- Rear wing of a palm-sized toy quadcopter styled as a racing car. It is there for looks, and is the first thing to touch when the craft falls on its tail.
- Datum: floor z = 0, centre line x = 0, tail toward +y.
- It sits on a flat foam shelf at z 17.5, about 40 mm wide, which ends at y 87.5. The shelf's front wall runs from y 78.3 on the centre line back to y 80.9 at x ±20.
- Two pegs stand on the shelf at (±8, 85): 4 mm across at the foot, 3.2 mm at the top, 3.5 mm high.
- The rear rotor rings end at y 65. Nothing limits it behind or above but a carton 45 mm high.
- Worst load: a 1 m fall of the whole 46 g craft, 0.45 J.
- Every gram here shifts the balance toward the tail.
- 100,000 a year, from moulds in two halves.

A part at the far tail that takes falls should weigh almost nothing and spring back, which points to moulded bead foam glued to the shelf.

The wing is thick, from 7.7 mm at its front to about 10 mm at its rear, because a thin blade of foam would fill badly and tear. Hollows about 5 mm deep in the underside take weight back out: a narrow one between the peg holes and one toward each end.

The peg holes are 3.8 mm deep for the 3.5 mm pegs and about 0.1 mm wider all round. The pegs therefore set the position while the glue holds, and the underside can sit flat.

End plates 5 mm thick close the wing and make it 66.6 mm wide. They are slightly fuller at z 21, where the mould parts, and rounded all round. The wing's front and rear faces lean 2° from that line for release.

The model, in build123d:

```python
"""Spoiler."""

import math
from functools import cache
from build123d import *

SIDES = (1, -1)
DRAFT = 1
FOAM_DRAFT = 2
FAR = 100
PLATE_BULGE = 0.3
PLATE_R = 1
DIMPLE_D = 4.4
DIMPLE_DEPTH = 0.9
PEG_AT, PEG_D, PEG_H = (8, 85), 4, 3.5
FOAM_WALL = 3.1
SPOILER_Z, SPOILER_SEAM = 17.5, 21
SPOILER_PLAN = [(0, 78.5), (30.5, 82.5), (30.5, 93.5)]
SPOILER_TOP, SPOILER_SLOPE, SPOILER_R = 25.2, 9, 0.8
SPOILER_PLATE_X, SPOILER_PLATE_T = 30.8, 5
SPOILER_PLATE = [(80, 15, 2), (79.3, SPOILER_SEAM, 8), (80, 26.3, 4), (87, 29.5, 12), (95, 30.5, 1.6), (95.8, SPOILER_SEAM, 8), (94.5, 18, 2)]
SPOILER_DIMPLE = (87.5, 22.5)
SPOILER_HOLLOW, SPOILER_HOLLOW_H = [(13.5, 83.6), (28.5, 85.5), (28.5, 90.3), (13.5, 90.3)], 5.2
FLOOR_UP = (Align.CENTER, Align.CENTER, Align.MIN)


def level(z):
    return Plane.XY.offset(z)


def both_sides(half):
    """A closed outline from the points of its left half."""
    return [*half, *((-x, *rest) for x, *rest in reversed(half) if x)]


def rounded_outline(corners):
    """A face from corners (u, v, radius)."""
    with BuildSketch() as face:
        with BuildLine():
            Polyline([c[:2] for c in corners], close=True)
        make_face()
        for u, v, radius in corners:
            fillet(face.vertices().sort_by_distance((u, v, 0))[0], radius)
    return upward(face.face())


def upward(face):
    return face if face.normal_at().Z > 0 else -face


def outline(points):
    """A polygon that faces up, whichever way its points run."""
    area = sum(u0 * v1 - u1 * v0 for (u0, v0), (u1, v1) in zip(points, [*points[1:], points[0]]))
    return Face(Wire.make_polygon([(u, v, 0) for u, v in points[::1 if area > 0 else -1]]))


def drafted(face, plane, height, angle=DRAFT):
    """A prism from the plane, up or down, that narrows by the draft."""
    placed = plane * face
    if any(edge.geom_type != GeomType.LINE for edge in face.edges()):
        return Solid.extrude_taper(placed if height > 0 else -placed, plane.z_dir * height, angle)
    prism = Solid.extrude(placed, plane.z_dir * height)
    return prism.draft([f for f in prism.faces() if abs(f.normal_at().dot(plane.z_dir)) < 0.5], plane, math.copysign(angle, height))


def end_plate(profile, x, thickness, seam_z, dimple):
    """A left end plate: a little fuller at the mould line, rounded all round, with a dimple outside."""
    reach = 10
    with BuildPart() as plate:
        with BuildSketch(Plane.XZ):
            with BuildLine():
                for s in SIDES:
                    ThreePointArc(*((x + s * (thickness / 2 - PLATE_BULGE * k * k), seam_z + reach * k) for k in (-1, 0, 1)))
                    Line(*((x + k * (thickness / 2 - PLATE_BULGE), seam_z + s * reach) for k in SIDES))
            make_face()
        extrude(amount=FAR, both=True)
        extrude(Plane.YZ * rounded_outline(profile), amount=FAR, mode=Mode.INTERSECT)
        fillet([e for face in plate.faces().sort_by(SortBy.AREA)[-2:] for e in face.edges()], PLATE_R)
        with Locations(Plane.YZ.offset(x + thickness / 2 - DIMPLE_DEPTH) * Pos(*dimple)):
            Cone(DIMPLE_D / 2 - DIMPLE_DEPTH, DIMPLE_D / 2 + DIMPLE_DEPTH, 2 * DIMPLE_DEPTH, align=FLOOR_UP, mode=Mode.SUBTRACT)
    return plate.part


def slab(width, y0, y1, radius=0):
    """A rectangle on the centre line."""
    with BuildSketch() as face:
        with Locations((0, (y0 + y1) / 2)):
            RectangleRounded(width, y1 - y0, radius) if radius else Rectangle(width, y1 - y0)
    return face.face()


@cache
def make_spoiler():
    plan = outline(both_sides(SPOILER_PLAN))
    with BuildPart() as spoiler:
        add(drafted(plan, level(SPOILER_SEAM), 10, FOAM_DRAFT))
        split(bisect_by=Plane((0, SPOILER_PLAN[0][1], SPOILER_TOP)).rotated((SPOILER_SLOPE, 0, 0)), keep=Keep.BOTTOM)
        fillet(spoiler.faces().sort_by(Axis.Z)[-1].edges(), SPOILER_R)
        add(drafted(plan, level(SPOILER_SEAM), SPOILER_Z - SPOILER_SEAM, FOAM_DRAFT))
        plate = end_plate(SPOILER_PLATE, SPOILER_PLATE_X, SPOILER_PLATE_T, SPOILER_SEAM, SPOILER_DIMPLE)
        add(plate)
        mirror(plate, Plane.YZ)
        add(peg_holes(), mode=Mode.SUBTRACT)
        add(drafted(slab(2 * (PEG_AT[0] - PEG_D / 2 - FOAM_WALL), SPOILER_PLAN[0][1] + FOAM_WALL + 0.7, SPOILER_HOLLOW[-1][1]), level(SPOILER_Z), SPOILER_HOLLOW_H - 0.4, FOAM_DRAFT), mode=Mode.SUBTRACT)
        for s in SIDES:
            add(drafted(outline([(s * x, y) for x, y in SPOILER_HOLLOW]), level(SPOILER_Z), SPOILER_HOLLOW_H, FOAM_DRAFT), mode=Mode.SUBTRACT)
    return spoiler.part


def peg_holes():
    with BuildPart() as holes:
        with Locations(*((s * PEG_AT[0], PEG_AT[1], SPOILER_Z - 1) for s in SIDES)):
            Cone(PEG_D / 2 + 0.2, PEG_D / 2 - 0.33, PEG_H + 1.3, align=FLOOR_UP)
    return holes.part


result = make_spoiler()
```
